- Job: first gear on the small DC motors that drive a robot vacuum's wheels and brush roller.
- Datum: the motor's mounting face, with distances outward along the shaft.
- Shaft: 2 mm across, with a flat 0.3 mm deep from 2.4 mm to its end at 6.9 mm.
- Mating gear: acetal, module 0.5, 34 teeth, 20 degrees, profile shift −0.3, at a centre distance of 11.5 mm. Its teeth lie between 2.4 and 6.9 mm.
- First reduction: 34/12.
- The gear case's inner walls lie at 2 mm and 12.4 mm. The gear must not be able to work its way off the shaft.
- Duty: up to 13,000 rpm, 20 mN m at peak, greased, in both directions.
- Quantity: 180,000 a year.

The ratio gives 12 teeth. At 20 degrees that count would be undercut, which starts below 17 teeth. A shift of (17 − 12) / 17 = 0.29 cures it, so I use +0.3. The mating gear's −0.3 keeps the centre distance at 11.5 mm.

At peak, the tooth force is 0.020 / 0.003 = 6.7 N. On a 4.5 mm face that is about 9 MPa, easy for PA6. Nylon also runs well against the acetal gear. At 180,000 a year the teeth are moulded, not cut.

The bore is 1.94 mm for a press fit on the 2 mm shaft. It has the shaft's flat, so torque doesn't rest on friction alone, and a chamfered mouth to start the press.

A press fit in plastic can creep. A hub 4.5 mm across therefore runs on to 12.15 mm, 0.25 mm short of the case's outer wall. If the pinion starts to walk, the hub meets the wall while the teeth are still in mesh.

The part in FreeCAD (millimetres):

```python
"""Pinion."""

from math import acos, cos, degrees, pi, radians, sin, tan

import FreeCAD as App
import Part
from FreeCAD import Vector

DRAFT = 0.6
LEVELS, FACE_W, THRUST_D, THRUST_T = (2.4, 7.4), 4.5, 4.4, 0.25  # the two planes of the gears, their width and their thrust collars
MOTOR_SHAFT = 2
SHAFT_FLAT = 0.3  # depth of the flat on the motor's shaft
PINION = (0.5, 12, 0.3)
BACKLASH = 0.16  # of the module, in each mesh


def polar(r, angle):
    return r * cos(radians(angle)), r * sin(radians(angle))


def outline(points):
    """A closed face; a point given as [x, y] is the middle of an arc between its neighbours."""
    edges = []
    for k, p in enumerate(points):
        before, after = points[k - 1], points[(k + 1) % len(points)]
        if isinstance(p, list):
            edges.append(Part.Arc(Vector(*before), Vector(*p), Vector(*after)).toShape())
        elif not isinstance(after, list):
            edges.append(Part.LineSegment(Vector(*p), Vector(*after)).toShape())
    return Part.Face(Part.Wire(edges))


def post(d, z0, z1, lean=DRAFT):
    """A round boss or hole on the z axis, d across at z0."""
    length = z1 - z0
    return Part.makeCone(d / 2, d / 2 - length * tan(radians(lean)), length, Vector(0, 0, z0))


def flatted(d, z0, z1):
    """A shaft or bore on the z axis, with a flat toward -y."""
    shaft = Part.makeCylinder(d / 2, z1 - z0, Vector(0, 0, z0))
    return shaft.cut(Part.makeBox(2 * d, SHAFT_FLAT + d / 2, z1 - z0, Vector(-d, -d, z0)))


def tip_radius(gear):
    module, count, shift = gear
    return module * (count / 2 + 1 + shift)


def teeth(gear):
    """The outline of an involute spur gear of 20 degrees, with a tooth on its x axis."""
    module, count, shift = gear
    pressure = radians(20)
    base, root, tip = module * count / 2 * cos(pressure), module * (count / 2 - 1.25 + shift), tip_radius(gear)

    def involute(a):
        return tan(a) - a

    def half(r):
        return degrees((pi / 2 + 2 * shift * tan(pressure) - BACKLASH / 2) / count
                       + involute(pressure) - involute(acos(min(base / r, 1))))

    start = base if base > root + 0.3 * module else root
    middle, points = (start + tip) / 2, []
    foot = [root] * (start > root)
    for k in range(count):
        a = 360 * k / count
        points += [polar(r, a - half(r)) for r in (*foot, start)]
        points += [list(polar(middle, a - half(middle))), polar(tip, a - half(tip))]
        points += [polar(tip, a + half(tip)), list(polar(middle, a + half(middle)))]
        points += [polar(r, a + half(r)) for r in (start, *foot)]
    return outline(points)


def make_pinion():
    """Pressed on the motor's flatted shaft; its long hub would meet the gear case's outer wall, so that it can't walk off.

    z = 0 is the motor end of the teeth, 2.4 mm out from the motor's mounting face; z points outward along the shaft."""
    top = LEVELS[1] - LEVELS[0] + FACE_W + THRUST_T
    gear = teeth(PINION).extrude(Vector(0, 0, FACE_W))
    gear = gear.fuse(post(THRUST_D + 0.1, FACE_W, top)).removeSplitter()
    gear = gear.cut(flatted(MOTOR_SHAFT - 0.06, 0, FACE_W))
    gear = gear.cut(post(MOTOR_SHAFT + 0.6, 0, 0.4, 45))
    gear = gear.cut(post(1.3, FACE_W, top))
    return gear.removeSplitter()


result = make_pinion()
Part.show(result)
```
